- Parts the two stages of a rotary vane vacuum pump and supports both steel rotors.
- Datum, in mm: shaft axis, y up, first stage at z 0, second at z 24.
- Journals of 29.95 diameter enter from both sides, at 1,440 rpm.
- Stators: 90 mm bores centred at (0, −9), closed by this plate, 6 mm dowels at (±40, 62), M8 ties at (±48, −41) and (±48, 48), O-rings in their own faces.
- Gas crosses from (−22, 52) to (22, 50).
- A jet at (0, 52), whose 6.5 mm head reaches in from z 24 to 20.5, sprays oil into this gas to lose its air. Only that oil may reach the first stage's gallery at (0, 42). Pumped oil arrives at (0, 42), z 24.
- Ballast air comes at (−35, 34), z 0, passes an 8.85 mm poppet needing 12 mm of length, and enters the second stage at (−41, 0).
- The stators' oil trough, x −34 to 18, floor y 73.5, must overflow at y 81.
- 3,000 a year.

Both rotors run straight in this plate, so I make it of cast iron, which serves as a plain bearing under oil and grows nearly as the steel journals do. It is sand cast, milled, bored and ground on both faces. The 30 mm bore leaves 0.05 mm of clearance.

One slot, 12 mm wide and 60 mm long, joins the first stage's outlet to the second's inlet. The jet sprays across it, where the second stage draws the air out of the oil. A cup 6 mm wide and 12 mm deep drops from the slot to the first stage's gallery. It ends 10.5 mm short of the groove for pumped oil, so solid iron parts the two oils there. On each face a groove 3 mm wide leads down to the bearing along the line where the rotor seals.

The ballast valve gets a 9 mm hole, 12 mm deep, over a 5 mm one; the step is its flat seat. A shallow channel leads on to the second stage.

The trough passes through, and the rim beside it stands at 81 mm as the weir.

The model, in CadQuery:

```python
"""Middle plate. The jet sprays across the transfer passage, where the second stage draws the air out of the oil; a cup below gathers it for the first stage."""

from math import atan2, cos, degrees, hypot, radians, tan
import cadquery as cq

CLEAR_M8 = 9
DOWEL_D = 6
DOWEL_DEPTH = 6.5
BEARING_LEAD = 0.8
LEAD_ANGLE = 30
OFFSET = 9
MIDDLE_T = 24
STACK_W = 112
STACK_R = 55
STACK_LUG = -49
STACK_SHOULDER = 58
STACK_TOP = 82
TIES = [(x, y) for x in (-48, 48) for y in (-41, 48)]
DOWELS = [(-40, 62), (40, 62)]
TRANSFER, TRANSFER_W = [(-24, 54), (24, 54)], 12
JOURNAL_D = 30
TROUGH_FROM = -34
TROUGH_TO = 18
TROUGH_FLOOR = 73.5
GALLERY, GALLERY_D, DISTRIBUTOR = (0, 42), 5, (0, 52)
OIL_WAY, OIL_WAY_W, OIL_WAY_DEPTH = [GALLERY, (0, 10)], 3, 1.5
CUP_W = 6
CUP_L = 12
VALVE_D = 9
VALVE_L = 12
BALLAST_GALLERY = (-35, 34)
BALLAST_ENTRY, ENTRY_W, ENTRY_DEPTH = [BALLAST_GALLERY, (-41, 0)], 4, 3  # opens after the blade has cut the inlet off


def outline(*corners):
    """A face from corners (x, y, radius)."""
    points = [(x, y) for x, y, r in corners]
    sketch = cq.Sketch().polygon([*points, points[0]])
    for x, y, r in corners:
        sketch = sketch.reset().vertices(cq.selectors.NearestToPointSelector((x, y, 0))).fillet(r)
    return sketch.reset()


def mirrored(corners):
    return [(-x, y, r) for x, y, r in reversed(corners)]


def track(path, width, z=0):
    """What a round cutter sweeps along a path."""
    (ax, ay), (bx, by) = path
    dx, dy = bx - ax, by - ay
    middle = cq.Workplane("XY", origin=((ax + bx) / 2, (ay + by) / 2, z))
    return middle.slot2D(hypot(dx, dy) + width, width, degrees(atan2(dy, dx)))


def flank(top):
    """The plate's right side, from the lug of the lower tie screw up to its top."""
    x = STACK_W / 2
    return [(x, STACK_LUG, 8), (x, STACK_SHOULDER, 12), (x - (top - STACK_SHOULDER) * tan(radians(28)), top, 3)]


def belly(slope):
    """The lowest corner, whose round follows the stators' bores."""
    return 0, -OFFSET - STACK_R / cos(radians(slope)), STACK_R


def stack_section(top):
    side = [(39, STACK_LUG, 6), *flank(top)]
    trough = [(TROUGH_TO, top, 2), (TROUGH_TO - 1, TROUGH_FLOOR, 3), (TROUGH_FROM + 1, TROUGH_FLOOR, 3), (TROUGH_FROM, top, 2)]
    return outline(belly(35), *side, *trough, *mirrored(side))


def middle_section():
    """Its rim is the trough's weir."""
    return stack_section(STACK_TOP - 1)


def iron_block(section, length):
    """A sand casting parted at half its length."""
    parting = (0, 0, length / 2)
    half = cq.Workplane("XY", origin=parting).placeSketch(section).extrude(length / 2, taper=1)
    return half.union(half.mirror("XY", parting))


bottom = cq.Workplane("XY")
top = cq.Workplane("XY", origin=(0, 0, MIDDLE_T))

plate = (
    iron_block(middle_section(), MIDDLE_T)
    .cut(bottom.circle(JOURNAL_D / 2).extrude(MIDDLE_T))
    .cut(bottom.pushPoints(TIES).circle(CLEAR_M8 / 2).extrude(MIDDLE_T))
)

# Dowel holes, the bearing's lead-in and its oil way, alike on both faces
dowel_holes = (
    bottom.pushPoints(DOWELS).circle(DOWEL_D / 2).extrude(DOWEL_DEPTH)
    .pushPoints(DOWELS).circle((DOWEL_D - 0.2) / 2).extrude(DOWEL_DEPTH + 1)
)
lead_in = cq.Workplane(
    obj=cq.Solid.makeCone(JOURNAL_D / 2 + BEARING_LEAD * tan(radians(LEAD_ANGLE)), JOURNAL_D / 2, BEARING_LEAD)
)
# Feeds a bearing and the rotor's face, along the line where the rotor seals.
oil_way = track(OIL_WAY, OIL_WAY_W).extrude(OIL_WAY_DEPTH)
for tool in (dowel_holes, lead_in, oil_way):
    plate = plate.cut(tool).cut(tool.mirror("XY", (0, 0, MIDDLE_T / 2)))

# Transfer passage and the cup below it
plate = plate.cut(track(TRANSFER, TRANSFER_W).extrude(MIDDLE_T))
plate = plate.cut(track([DISTRIBUTOR, GALLERY], CUP_W).extrude(CUP_L))

# Gas ballast
plate = plate.cut(bottom.pushPoints([BALLAST_GALLERY]).circle(GALLERY_D / 2).extrude(MIDDLE_T))
plate = plate.cut(top.pushPoints([BALLAST_GALLERY]).circle(VALVE_D / 2).extrude(-VALVE_L))
plate = plate.cut(track(BALLAST_ENTRY, ENTRY_W, MIDDLE_T).extrude(-ENTRY_DEPTH))

result = plate
```
